Each of a wooden chair's four legs ends in a flat sole, about 18 × 20 mm with rounded corners, held 8 mm above the floor. A foot pad must fill that height, slide on tile and wood without scratching, and stay on when the chair is dragged. It is fixed from below by a 3.5 × 20 mm countersunk wood screw, whose head must never touch the floor. A foot normally carries 270 N, and 540 N when the chair rocks on two legs. The floors are indoors and are mopped. 80,000 pads a year are needed.

At 80,000 a year an injection-moulded pad is the cheap answer, and HDPE slides well and isn't harmed by mopping. I make it an upturned cup, 26 mm across and 8 mm high, so that it covers the sole.

The top is 3 mm thick and holds the screw in a countersink, with its head 5 mm clear of the floor. Hollowing the underside keeps the walls between 3 and about 4 mm, which avoids a thick lump that would sink as it cools. The rim touches the floor on a ring of about 68 mm², so 540 N gives 8 MPa. Its outer edge is rounded to 2.5 mm to ride over tile joints. The sides have 3° of draft, and all the shape lies in one half of the mould, against a flat plate.

The part in OpenSCAD (millimetres):

```openscad
/*
Glide. An upturned cup; its top lies on z = 0 and its screw sits inside.
*/

$fn = 96;

GLIDE_D = 26;
GLIDE_H = 8;
GLIDE_R = 2.5;
GLIDE_WALL = 3;  // hollow underneath
GLIDE_DRAFT = 3;
GLIDE_SCREW_D = 3.5;

foot = GLIDE_D / 2 - GLIDE_H * tan(GLIDE_DRAFT);
inside = foot - GLIDE_WALL - 0.5;

// Points of an arc about c, from angle a to angle b
function arc(c, r, a, b, n = ceil($fn / 4)) =
    [for (i = [0 : n]) let (t = a + (b - a) * i / n) c + r * [cos(t), sin(t)]];

// Distance from a drafted corner to where its fillet meets the flat
function setback(r) = r * tan(45 - GLIDE_DRAFT / 2);

module glide() {
    inner_r = GLIDE_WALL / 2;
    inner_x = inside - (GLIDE_H - GLIDE_WALL) * tan(GLIDE_DRAFT) - setback(inner_r);

    rotate_extrude()
        polygon(concat(
            [
                [GLIDE_SCREW_D / 2 + 0.2, 0],
                [GLIDE_SCREW_D / 2 + 0.2, GLIDE_SCREW_D / 2 - 0.2 - GLIDE_WALL],
                [GLIDE_SCREW_D, -GLIDE_WALL]
            ],
            arc([inner_x, -GLIDE_WALL - inner_r], inner_r, 90, GLIDE_DRAFT),
            [[inside, -GLIDE_H]],
            arc([foot - setback(GLIDE_R), -GLIDE_H + GLIDE_R], GLIDE_R, -90, -GLIDE_DRAFT),
            [[GLIDE_D / 2, 0]]
        ));
}

glide();
```
